The drive leg of a field robot hangs on a hollow rail by two M16 bolts that pass right through it. This part fills the rail round each bolt and locates the leg.

- The rail is 50.8 mm across, with 3.2 mm walls and a 32 mm hole in each.
- The leg's plate, 8 mm thick, lies on the rail's inner face. It has a reamed 22 mm hole in line with each bolt.
- A flat clamp plate lies on the rail's outer face. Both faces must stay flush.
- Each bolt needs at least 32 kN of clamping force, without denting the rail.
- If a wheel grips at peak torque, the leg puts 17 kN of shear on one bolt position. The bolt itself must not take it.
- The part stays in the rail for good, outdoors.
- Yearly need: 100.

Two jobs fall on one turned piece: a column for the clamping force and a dowel for the shear. I turn it from S355 bar, spigot first, with a 17 mm bore for the bolt.

The body is 31.9 mm across and exactly as long as the rail is wide, 50.8 mm, so the bolt squeezes solid metal. It is welded in at both ends. A 2 mm chamfer there takes the weld, which is dressed flush. That leaves a ring of 234 mm² against the leg's plate, or 137 MPa at 32 kN.

The spigot is 21.9 mm, with 0.1 mm of play in the reamed hole. Its ring section is 150 mm², so 17 kN gives 113 MPa of shear, a little over half of what S355 stands. It reaches 7.5 mm into the 8 mm plate. Any longer than the plate, and the nut's washer would bear on the spigot and leave the leg loose.

The model, in CadQuery:

```python
"""Crush tube."""

import cadquery as cq

TUBE = 50.8
CRUSH_HOLE, CRUSH_SPIGOT_HOLE, CRUSH_PLAY = 32, 22, 0.1
CASE_T = 8
NIP = 0.5
CLEAR = {3: 3.4, 4: 4.5, 5: 5.5, 6: 6.6, 8: 9, 10: 11, 12: 13, 14: 15, 16: 17, 20: 20.5, 32: 32.5}

d, spigot, tip = CRUSH_HOLE - CRUSH_PLAY, CRUSH_SPIGOT_HOLE - CRUSH_PLAY, NIP - CASE_T
sleeve = (
    cq.Workplane("XY")
    .circle(d / 2)
    .extrude(TUBE)
    .edges("%CIRCLE")
    .chamfer(2)
    .faces("<Z")
    .workplane()
    .circle(spigot / 2)
    .extrude(-tip)
    .faces("<Z")
    .edges()
    .chamfer(0.8)
    .faces("<Z")
    .workplane()
    .hole(CLEAR[16])
)

result = sleeve
```
